Rear half of the hip cover of a life-size seated robot. It hides a steel column and comes off for service. Two are needed a year.

Measure from the seat's top face, the robot's middle plane and the seam plane between the cover's halves.

- The front half meets it at the seam: 260 mm wide up to 50 mm high, 252 at 120 and 232 at 185.
- A support strip backs each side of the seam and reaches 15 mm behind it. It takes 3.5 mm thread-forming screws 10 mm behind the seam, at heights of 24 and 192 mm.
- A waist plate closes the top, its upper face at 232 mm. The cover ends flush with it.
- Inside, the column's foot flange reaches 86 mm behind the seam.
- The seat ends 272 mm behind the seam.
- Loads are its own weight and light knocks, indoors. It is painted to match the other covers.

Two large, smooth covers a year do not pay for an injection mould, so this one is vacuum-formed from ABS with a 3 mm wall and then trimmed.

Forming needs a shape that leaves its tool. The walls therefore lean in by 3.5° from the seam and arch to 143 mm behind it, well clear of the foot flange. The seam edge stops 0.3 mm short of the seam plane, which leaves room for paint and trimming scatter.

The lower edge stands 0.5 mm off the seat, and the top is cut at 232 mm, level with the waist plate. Near that cut the rim rolls inward, so the edge turns toward the plate.

Four 4 mm holes, square to the skin, pass the 3.5 mm screws. They are drilled in a jig after forming, because a formed skin has no accurate edge to measure from until it is trimmed.

The model, in build123d:

```python
"""Pelvis back."""

import functools
import math
from bisect import bisect
from itertools import accumulate
from build123d import *

UP = (0, 0, 1)
FORE = (-1, 0, 0)
SKIN = 3
SKIRT = 16
DRAFT = 3.5
SEAM_GAP = 0.3
SEAM_SCREW = 10
PELVIS_HIGH = 232
PELVIS_FULL = 2.3
PELVIS_RIM = 3
PELVIS = [(-18, 130, 150, 143), (50, 130, 152, 143), (120, 126, 152, 138), (185, 116, 147, 123), (222, 106, 138, 108), (250, 92, 124, 89)]
PELVIS_SCREWS = (24, 192)
LEG_SLOT = (76, 116, 108)
HANGING = (Align.CENTER, Align.CENTER, Align.MAX)


def sin(degrees):
    return math.sin(math.radians(degrees))


def cos(degrees):
    return math.cos(math.radians(degrees))


def tan(degrees):
    return math.tan(math.radians(degrees))


def facing(point, out):
    return Plane(point, z_dir=out).location


def block(x0, x1, y0, y1, z0, z1, mode=Mode.ADD):
    with Locations(((x0 + x1) / 2, (y0 + y1) / 2, (z0 + z1) / 2)):
        Box(abs(x1 - x0), abs(y1 - y0), abs(z1 - z0), mode=mode)


def bore(points, out, d, depth, lead=0.0):
    with Locations(*(facing(p, out) for p in points)):
        Cylinder(d / 2, depth, align=HANGING, mode=Mode.SUBTRACT)
        if lead:
            Cone(d / 2, d / 2 + lead, lead, align=HANGING, mode=Mode.SUBTRACT)


def arch(power, count=12):
    """Half a superellipse from (1, 0) over (0, 1) to (-1, 0) at even steps; 2 is an ellipse, 3 is full."""
    fine = [(math.copysign(abs(cos(t)) ** (2 / power), cos(t)), abs(sin(t)) ** (2 / power)) for t in (k * 0.45 for k in range(401))]
    run = [0, *accumulate(math.dist(a, b) for a, b in zip(fine, fine[1:]))]
    spots = [(bisect(run, s := run[-1] * k / count) - 1, s) for k in range(1, count)]
    between = lambda i, t: tuple(a + (b - a) * t for a, b in zip(fine[i], fine[i + 1]))
    return [(1, 0), *(between(i, (s - run[i]) / (run[i + 1] - run[i])) for i, s in spots), (-1, 0)]


def even(rows, count):
    """Rows at even steps, on curves that pass through the given ones and never overshoot them."""
    steps = [math.hypot(b[0] - a[0], max(abs(v - u) for u, v in zip(a[1:5], b[1:5]))) for a, b in zip(rows, rows[1:])]
    rates = [[(v - u) / h for u, v in zip(a, b)] for a, b, h in zip(rows, rows[1:], steps)]
    slopes = [rates[0], *([2 * p * q / (p + q) if p * q > 0 else 0 for p, q in zip(a, b)] for a, b in zip(rates, rates[1:])), rates[-1]]
    out = []
    for i in range(count):
        s, k = i * sum(steps) / (count - 1), 0
        while k < len(steps) - 1 and s > steps[k]:
            s, k = s - steps[k], k + 1
        t, h = s / steps[k], steps[k]
        out.append([(1 + 2 * t) * (1 - t) ** 2 * a + t * (1 - t) ** 2 * h * p + t * t * (3 - 2 * t) * b + t * t * (t - 1) * h * q
                    for a, b, p, q in zip(rows[k], rows[k + 1], slopes[k], slopes[k + 1])])
    return out


def dish(rings, wall=0.0, at=Plane.XY):
    """One side of a formed shell: rings (x, [(y, z), ...]) arch over the seam at z = 0. With a wall it is the room inside,
    which runs on below the seam and is the shape of the forming tool."""
    grid = [[Vector(x, y, z) for y, z in points] for x, points in rings]
    sections = []
    for k, ring in enumerate(grid):
        inward = math.copysign(tan(DRAFT), ring[-1].Y - ring[0].Y)
        ways = [Vector(0, inward, 1).normalized(), Vector(0, inward, -1).normalized()]
        steps = [0, *accumulate((b - a).length for a, b in zip(grid[len(grid) // 2], grid[len(grid) // 2][1:]))]
        stretch = sum((b - a).length for a, b in zip(ring, ring[1:])) / steps[-1]
        curve = lambda points: Edge.make_spline(points, [w * stretch for w in ways], parameters=steps, scale=False)
        if wall:
            outer, points = curve(ring), []
            for i, p in enumerate(ring):
                along = (grid[min(k + 1, len(grid) - 1)][i] - grid[max(k - 1, 0)][i])
                across = outer.tangent_at(p).cross(Vector(1, 0, 0)) * math.copysign(1, inward)
                points.append(p + across * wall * math.hypot(1, along.dot(across) / along.X))
            feet = [p + w * ((-SKIRT - p.Z) / w.Z) for p, w in zip((points[0], points[-1]), ways)]
            edges = [curve(points), *Wire.make_polygon([points[-1], feet[1], feet[0], points[0]], close=False).edges()]
        else:
            edges = [curve(ring), Edge.make_line(ring[-1], ring[0])]
        sections.append(at * Wire(edges))
    return Solid.make_loft(sections)


def arches(rows, power, count=9):
    """Rings for a dish from rows (x, half width, height), leaning in from the seam by the draft."""
    return [(x, [(u * (half - high * v * tan(DRAFT)), high * v) for u, v in arch(power)]) for x, half, high in even(rows, count)]


def surface(solid, inside, out):
    """Where a ray from inside leaves the solid, and the normal there."""
    point, normal = max(solid.find_intersection_points(Axis(inside, out)), key=lambda hit: hit[0].dot(Vector(out)))
    return point, normal if normal.dot(Vector(out)) > 0 else -normal


def screw_holes(seats, d, depth):
    """Holes square to a curved skin, from just outside it."""
    for point, normal in seats:
        bore([point + normal], normal, d, depth + 1)


WAY = {"front": -1, "back": 1}


def rolled(rows, edge, rim):
    """Rows (x, half width, height) whose rim rolls inward as it nears the edge."""
    roll = lambda x: 0.5 * rim * math.log1p(math.exp((x - edge) / rim + 2))
    return [(x, a - roll(x), b - roll(x)) for x, a, b in rows]


@functools.cache
def pelvis_form(half, wall=0.0):
    rows = rolled(even([(z, wide, front if half == "front" else back) for z, wide, front, back in PELVIS], 56), PELVIS_HIGH, PELVIS_RIM)
    return dish(arches(rows, PELVIS_FULL, len(rows)), wall, Plane((0, 0, 0), x_dir=UP, z_dir=(WAY[half], 0, 0)))


@functools.cache
def pelvis_seats(half, sides=(-1, 1)):
    return [surface(pelvis_form(half), (WAY[half] * SEAM_SCREW, 0, z), (0, s, 0)) for s in sides for z in PELVIS_SCREWS]


half = "back"

with BuildPart() as shell:
    add(pelvis_form(half))
    block(WAY[half] * SEAM_GAP, WAY[half] * 200, -150, 150, 0.5, PELVIS_HIGH, Mode.INTERSECT)
    add(pelvis_form(half, SKIN), mode=Mode.SUBTRACT)
    if half == "front":
        inner, outer, high = LEG_SLOT  # slots for the leg frames
        with BuildSketch(Plane.YZ):
            with Locations(*((s * (inner + outer) / 2, 0) for s in (-1, 1))):
                RectangleRounded(outer - inner, 2 * high, 14)
        extrude(amount=200, dir=FORE, mode=Mode.SUBTRACT)
    screw_holes(pelvis_seats(half), 4, 5)

result = shell.part
```
